Cross member at the back of an engraver's portal. It stiffens the frame against sideways racking and guides the head's cables.

Datum: midway between the uprights, on the cross beam's top, at the face towards the carriage; x right, z up, mm.
- Uprights 306 apart, with M5 clearance holes 5 behind that face at z 8 and 24. Upright tops at z 59.
- The cross beam's own end screws all lie at z −6.
- Four flat cables, a stack 18 high and 2 thick, run along the face at z 40.5 and roll off it as the carriage moves.
- A cable cover needs M3 threads at x 9 and 121, z 27.5.
- A home switch needs an M3 thread at x −119, z 20.5.
- The carriage passes 8 from the face.
- Load: 215 N sideways at z 30.
- 200 a year.

The cross beam's screws lie on one level, so alone they resist racking poorly. The brace adds screws 14 and 30 mm above them, which gives each corner a lever.

I mill it from 10 mm 6061 plate, 306 x 52 mm. An M5 thread in the end then keeps 2.5 mm of metal on each side. The 215 N is small for two M5 screws at each end; stiffness is what the 52 mm height buys.

A groove 19 mm high and 2 mm deep runs the whole length. The cable stack lies flush in it, and the rolling part is kept level. The cover's and switch's threads go right through the plate, below the groove. All holes are tapped in a jig, so the ends match the uprights.

The model, in build123d:

```python
"""Rear brace. Origin: the middle of its lower edge, at half its thickness: 5 behind the brief's datum, with y to the back"""

from build123d import *

UP = (0, 0, 1)
RIGHT = (1, 0, 0)
FRONT = (0, -1, 0)
SIDES = (-1, 1)
CUT = Mode.SUBTRACT
PITCH = {3: 0.5, 4: 0.7, 5: 0.8, 6: 1.0, 8: 1.25}
PLATE = 10
MGN15 = dict(w=15, h=10, pitch=40, top=16, gap=4, block_w=32, block_l=42, body_l=27, across=25, along=20)
SENSOR_HOLE = 12
FLAG_IN = 3  # at home a steel screw head stands so far in from its switch's tip, 1 off the face
BASE_W = 400
GAP_X = 153
X_TRAVEL = 254
BEAM_TOP = 340
BEAM_Y = (302.5, 446)
BRACE_SCREWS = (348, 364)
BRACE_H = 52
BRACE_Y = BEAM_Y[1] - PLATE / 2
CARRIAGE_X = -X_TRAVEL / 2
CARRIAGE_Z = BEAM_TOP + MGN15["top"]
CARRIAGE_WING = 9
CARRIAGE_BACK = 57
X_FLAG = (17, CARRIAGE_BACK, CARRIAGE_WING / 2)
X_SENSOR = (CARRIAGE_X + X_FLAG[0] + FLAG_IN, BRACE_Y - PLATE / 2, CARRIAGE_Z + X_FLAG[2])
LOOM_W = 18
LOOM_T = 2
LOOM_Z = 380.5
RIBBON_SCREWS = (9, 121)
RIBBON_SCREW_DROP = 13


def facing(point, way=UP, across=None):
    """A place whose z axis points along way."""
    return Location(Plane(origin=point, z_dir=way, x_dir=across or (UP if abs(way[0]) > 0.9 else RIGHT)))


def rect(u, v, r=0):
    """The corners of a rectangle between limits; a single number is a centred width."""
    (u0, u1), (v0, v1) = (w if isinstance(w, (tuple, list)) else (-w / 2, w / 2) for w in (u, v))
    return [(u0, v0, r), (u1, v0, r), (u1, v1, r), (u0, v1, r)]


def outline(plane, corners, edge=fillet):
    """A sketch through corners (u, v) or (u, v, size of the round or chamfer there)."""
    with BuildSketch(plane) as sketch:
        Polygon(*[c[:2] for c in corners], align=None)
        for u, v, *size in corners:
            if size and size[0]:
                edge(sketch.vertices().sort_by_distance((u, v, 0))[0], size[0])
    return sketch.sketch


def pad(axis, span, corners, mode=Mode.ADD):
    """Extrudes an outline along X (corners in y, z), Y (in x, z) or Z (in x, y) over span."""
    low, high = sorted(span) if isinstance(span, (tuple, list)) else (-span / 2, span / 2)
    plane = {"X": Plane.YZ.offset(low), "Y": Plane.XZ.offset(-high), "Z": Plane.XY.offset(low)}[axis]
    extrude(outline(plane, corners), amount=high - low, dir=plane.z_dir, mode=mode)


def drilled(points, way, d, depth, lead=0, mode=CUT):
    """Round holes that open toward way, with a lead-in chamfer if asked."""
    with Locations(*[facing(p, way) for p in points]):
        Cylinder(d / 2, depth, align=(Align.CENTER, Align.CENTER, Align.MAX), mode=mode)
        if lead:
            Cone(d / 2, d / 2 + lead, lead, align=(Align.CENTER, Align.CENTER, Align.MAX), mode=mode)


def tapped(points, way, m, depth, through=False):
    """Threads at their major diameter; a blind one has its tapping hole below."""
    drilled(points, way, m, depth)
    if not through:
        drilled(points, way, m - PITCH[m], depth + 2 * PITCH[m])


with BuildPart() as brace:
    pad("Y", PLATE, rect(2 * GAP_X, (0, BRACE_H)))
    pad("Y", (-PLATE / 2, LOOM_T - PLATE / 2), rect(BASE_W, [LOOM_Z - BEAM_TOP + s * (LOOM_W + 1) / 2 for s in SIDES]), CUT)  # the flat cables roll in it
    tapped([(x, -PLATE / 2, LOOM_Z - RIBBON_SCREW_DROP - BEAM_TOP) for x in RIBBON_SCREWS], FRONT, 3, PLATE, through=True)
    tapped([(X_SENSOR[0] - SENSOR_HOLE, -PLATE / 2, X_SENSOR[2] - BEAM_TOP)], FRONT, 3, PLATE, through=True)
    for s in SIDES:
        tapped([(s * GAP_X, 0, z - BEAM_TOP) for z in BRACE_SCREWS], (s, 0, 0), 5, 12)

result = brace.part
```
